The belly pan closes the motor bay of an inclining treadmill from below and carries the mains inlet. Datum: the deck's hinge line (y forward), the middle (x), and the seam with the hood (z).

- Hood rim: 738 mm wide, from y = -62 to 372 at the sides and 411 in the middle. Between x = ±270 it starts at y = 37, to clear the deck's front roller, which is 54 mm across with its belt and centred at y = 0, z = 28, and the belt behind it, which swings down past the rim by up to 35 degrees as the treadmill inclines. Four hood screws at y = -47 and 310, z = -9.
- Hangs from M4 threads at (-280, 258) and (150, 258), z = -28, and at (-120, 80) and (277, 80), z = -33.
- 6.35 mm steel plates pass through at x = ±333, near y = 0 (swinging with the deck) and y = 315. The incline actuator passes at x = 90, y = 25 to 202.
- Two motor bolts at (-180, 155) and (-60, 155) need a key from below.
- Cables of up to 4 mm leave for the base through the floor: one at (-300, 300), three at (300, 300).
- Cooling air for the motor; a 20 mm switch and a 16 mm cord gland at the front.
- Nothing lower than z = -60, to clear the base when inclined.
- Encloses mains parts. 10,000 a year.

Mains parts call for a flame-retardant plastic, and this many openings at 10,000 a year call for a mould. I choose PP V0, injection moulded, with a 3.5 mm wall. The tray is 50 mm deep and its sides have 3 degrees of draft.

Every opening in the floor is made by the tool in its direction of pull: slots for the steel plates, a window for the actuator, two slots for the motor bolts' key, and two rows of 8 mm vents. Draft narrows the plates' slots from 11.5 mm at the rim to 9.7 mm under the floor, which leaves the plates 1.7 mm a side, and the window from 42 to 40 mm. The window and the slots near y = 0 also run out through the walls behind them, up to the rim. The holes in the walls, for switch, gland and hood screws, are drilled in a jig afterwards, so the mould needs no slides.

Four hollow pillars rise from the floor to the threads. Each is open from below and closed by 3 mm at its top, where the M4 screw clamps. A short screw then reaches the frame, and the pillar has no thick lump that would sink.

Two 16 mm holes in the floor let the cables out.

The model, in FreeCAD:

```python
"""Pan."""

import FreeCAD as App
import Part
from FreeCAD import Vector
from math import atan2, cos, radians, tan

Z = Vector(0, 0, 1)
SIDES = (-1, 1)
PLATE = 4.76
DECK_BOX = dict(type="box", w=50.8, h=25.4, wall=2, r=4)
WALL, BIG_WALL = 3, 3.5
CLEAR = 4.5
WELL = 10
CROSS_YS = (1505, 1650, 1950)
HINGE_Y = 1635
DECK_IN = 320
DECK_X = DECK_IN + DECK_BOX["h"] / 2
PIVOT_Y = CROSS_YS[2]
HANGER_SLOT = 11.5
BEAM_Y, BEAM_LOW = 1893, 107
MOTOR_Y = 1789.5
MOTOR_X = -120
MOTOR_BOLT_X = 60
SHELF_X = 277
SHELF_Y = 1700
RAM_X = 90
SEAM_Z = 135
PAN_DEEP = 50
HOOD_X = 369
EAR_X = 270
EAR_Y = -62
SCOOP_Y = 37
HOOD_PLAN = [(-HOOD_X, EAR_Y, 10), (HOOD_X, EAR_Y, 10), (HOOD_X, 372, 35), (0, 428, 1500), (-HOOD_X, 372, 35)]
HOOD_SCREW_YS, HOOD_SCREW_Z = (-47, 310), -9
SWITCH_X = 255
GLAND_X = 298
HARNESS_X, HARNESS_Y = 300, 1935  # the cables leave the pan by its pivot
PAN_SCREWS = [(-280, BEAM_Y, BEAM_LOW), (150, BEAM_Y, BEAM_LOW), (MOTOR_X, SHELF_Y + 15, BEAM_LOW - PLATE), (SHELF_X, SHELF_Y + 15, BEAM_LOW - PLATE)]


def rect(x0, x1, y0, y1, r=0):
    return [(x0, y0, r), (x1, y0, r), (x1, y1, r), (x0, y1, r)]


def outline(corners, z, inset=0):
    """A wire at height z through convex corners (x, y, radius), counter-clockwise, drawn in by inset."""
    points = [Vector(x, y, z) for x, y, _ in corners]
    edges = []
    for k, point in enumerate(points):
        a = (point - points[k - 1]).normalize()
        b = (points[(k + 1) % len(points)] - point).normalize()
        turn, inward = atan2(a.cross(b).z, a.dot(b)), Z.cross(a + b).normalize()
        point = point + inward * (inset / cos(turn / 2))
        r = corners[k][2] - inset if corners[k][2] else 0
        start = point - a * (r * tan(turn / 2))
        if k:
            edges.append(Part.LineSegment(end, start).toShape())
        else:
            first = start
        end = point + b * (r * tan(turn / 2))
        if r:
            middle = point + inward * (r / cos(turn / 2) - r)
            edges.append(Part.Arc(start, middle, end).toShape())
    edges.append(Part.LineSegment(end, first).toShape())
    return Part.Wire(edges)


def slab(corners, z0, z1, draft=1, edge=0, inset=0):
    """A solid from z0 that narrows by draft down to z1, where its edge is rounded.
    With inset it is the room inside a shell of that wall, and runs past the rim."""
    slope = tan(radians(draft))
    top = outline(corners, z0 + inset, inset - inset * slope)
    low = outline(corners, z1 + inset, inset + (z0 - z1 - inset) * slope)
    solid = Part.makeLoft([top, low], True, True)
    if edge:
        floor = min(solid.Faces, key=lambda face: face.CenterOfMass.z)
        solid = solid.makeFillet(edge - inset, floor.Edges)
    return solid


def peg(x, y, root, tip, d):
    """A drafted boss or screw well, d across at its tip."""
    height = tip - root
    return Part.makeCone(d / 2 + height * tan(radians(1)), d / 2, height, Vector(x, y, root))


def pan_body(inset=0):
    profile = outline(
        [(-90, 20, 0), (-90, -2, 0), (-30, -PAN_DEEP + 6, 30), (30, -PAN_DEEP - 9, 0), (500, -PAN_DEEP - 9, 0), (500, 20, 0)],
        -400,
        inset,
    )
    ears = Part.Face(profile).extrude(Vector(0, 0, 800))
    ears.Placement = App.Placement(Vector(), App.Rotation(Vector(1, 1, 1), 120))  # x, y, z to y, z, x
    scoop = Part.makeLoft(
        [outline(rect(-EAR_X + z * 0.04, EAR_X - z * 0.04, -99, SCOOP_Y - z * 0.04), z, -inset) for z in (10, -PAN_DEEP - 10)],
        True,
        True,
    )
    return slab(HOOD_PLAN, 0, -PAN_DEEP, 3, 8, inset).common(ears).cut(scoop)


def slots(points, wide, long, top):
    """Drafted slots centred on these points, from top down through the floor."""
    slot = slab(rect(-wide / 2, wide / 2, -long / 2, long / 2), top, -PAN_DEEP - 1)
    return [slot.translated(Vector(x, y, 0)) for x, y in points]


def inlet(x):
    """A place on the pan's front wall and the direction out of it."""
    (x0, y0, _), (_, y1, _) = HOOD_PLAN[2:4]
    out = Vector(y1 - y0, x0, 0).normalize()
    origin = Vector(x, y1 + (y0 - y1) * x / x0, -24) - out * (24 * tan(radians(3)))
    return origin, (out - Z * tan(radians(3))).normalize()


pan = pan_body().cut(pan_body(BIG_WALL))

# Openings for the hangers, the pivot lugs and the incline actuator
pan = pan.cut(slots([(s * DECK_X, 0) for s in SIDES], HANGER_SLOT, 160, 1))
pan = pan.cut(slots([(s * DECK_X, PIVOT_Y - HINGE_Y + 4) for s in SIDES], HANGER_SLOT, 74, 1))
pan = pan.cut(slab(rect(RAM_X - 21, RAM_X + 21, 25, 202, 8), 1, -PAN_DEEP - 1))

# Vents under the motor and ahead of the beam
vents = [(x, row - HINGE_Y) for x in range(-240, 60, 16) for row in (MOTOR_Y + 45, BEAM_Y + 85)]
pan = pan.cut(slots(vents, 8, 50, 5 - PAN_DEEP))
keys = [(MOTOR_X + s * MOTOR_BOLT_X, MOTOR_Y - HINGE_Y) for s in SIDES]  # for the key in the motor's bolts
pan = pan.cut(slots(keys, 9, 26, 5 - PAN_DEEP))

# Screw bosses and their wells
for x, y, z in PAN_SCREWS:
    pan = pan.fuse(peg(x, y - HINGE_Y, 1 - PAN_DEEP, z - SEAM_Z, WELL + 5))
    pan = pan.cut(peg(x, y - HINGE_Y, -PAN_DEEP - 1, z - SEAM_Z - WALL, WELL))

# Holes through the floor
screws = [(x, y - HINGE_Y) for x, y, _ in PAN_SCREWS]
pan = pan.cut([Part.makeCylinder(CLEAR / 2, PAN_DEEP + 1, Vector(x, y, -PAN_DEEP - 1)) for x, y in screws])
harness = [(s * HARNESS_X, HARNESS_Y - HINGE_Y) for s in SIDES]
pan = pan.cut([Part.makeCylinder(16 / 2, PAN_DEEP + 1, Vector(x, y, -PAN_DEEP - 1)) for x, y in harness])

# Hood screws in the side walls
for s in SIDES:
    for y in HOOD_SCREW_YS:
        pan = pan.cut(Part.makeCylinder(CLEAR / 2, 8, Vector(s * HOOD_X, y, HOOD_SCREW_Z), Vector(-s, 0, 0)))

# Switch and cable gland in the front wall
for x, d in ((SWITCH_X, 20.5), (GLAND_X, 16.5)):
    origin, out = inlet(x)
    pan = pan.cut(Part.makeCylinder(d / 2, 8, origin + out, out * -1))

result = pan
Part.show(result)
```
